- Seals a mist generator against the underside of a plastic basin of disinfectant.
- Basin floor: flat polypropylene, 3 mm thick, with a 76 mm round window for the generator's discs.
- Generator: a flat steel flange, 106 mm across, drawn up by six M4 screws on a 47 mm radius, 60° apart. The first is 30° from the window's centre line.
- Under the screw heads, on top of the basin floor: a flat stainless steel ring, 4 mm thick, 76 mm inside and 108 mm outside.
- The flange must end 1.5 mm below the basin's underside.
- Liquid stands up to 62 mm above the joint. The screws pass through the wet side.
- Room: 115 mm across, limited by an air duct.
- Diluted disinfectant all day; taken apart now and then for service.
- 600 a year.

The pressure is tiny, 62 mm of water or 0.6 kPa, so a flat gasket does; an O-ring would need a groove in the basin. It's cut from 2 mm sheet on a steel-rule die. In the 1.5 mm gap it's squeezed by a quarter, which takes up the waviness of a moulded floor. Solid rubber needs about 1.5 MPa for that, over some 4200 mm² under the flange: 6.3 kN, or 1 kN a screw. That would bend the bare floor between the screws, so the steel ring on top of it must always be fitted.

EPDM stands up to water-based disinfectants. The bore matches the 76 mm window, so nothing hangs over the discs. The outside is 108 mm, 1 mm beyond the flange all round.

Six 4.5 mm holes take the screws through the rubber. That leaves 6.7 mm of it toward the window and, under the flange, 3.7 mm outside, so liquid creeping down a screw still meets a sealed edge.

The model, in build123d:

```python
"""Module gasket."""

import math
from build123d import *

ADD = Mode.ADD
CUT = Mode.SUBTRACT
CLEAR = {3: 3.4, 4: 4.5, 5: 5.5, 6: 6.6}


def around(r, bearing):
    """The point at radius r and that bearing."""
    return r * math.sin(math.radians(bearing)), -r * math.cos(math.radians(bearing))


DISC_WINDOW_D = 76
MODULE_SCREW_R = 47


def outline(points, plane=Plane.XY):
    """A face through corners (u, v) or (u, v, radius)."""
    with BuildSketch() as sketch:
        Polygon(*[p[:2] for p in points], align=None)
        for u, v, *radius in points:
            if radius and radius[0]:
                fillet(sketch.vertices().sort_by_distance((u, v, 0))[0], radius[0])
    return plane * sketch.sketch.faces()[0]


def turned(points, mode=ADD, plane=Plane.XY, arc=(0, 360)):
    """Revolves a profile of (r, z) about the plane's z, between two bearings."""
    solid = Solid.revolve(outline(points, Plane.XZ), arc[1] - arc[0], Axis.Z)
    add(plane * (solid.rotate(Axis.Z, arc[0] - 90) if arc != (0, 360) else solid), mode=mode)


def rod(d, z0, z1, mode=ADD, plane=Plane.XY, end_d=None):
    """A cylinder from z0 to z1, or a cone that is end_d across at z1."""
    turned([(0, z0), (d / 2, z0), ((end_d or d) / 2, z1), (0, z1)], mode, plane)


def holes(d, points, z0, z1, plane=Plane.XY):
    with Locations(*[plane.location * Pos(p) for p in points]):
        rod(d, z0, z1, CUT)


def sleeve(bore, d, length):
    with BuildPart() as part:
        rod(d, 0, length)
        rod(bore, 0, length, CUT)
    return part.part


MODULE_SCREWS = [around(MODULE_SCREW_R, 30 + 60 * k) for k in range(6)]
MODULE_GASKET = (DISC_WINDOW_D, 108, 2)

with BuildPart() as part:
    add(sleeve(*MODULE_GASKET))
    holes(CLEAR[4], MODULE_SCREWS, 0, MODULE_GASKET[2])

result = part.part
```
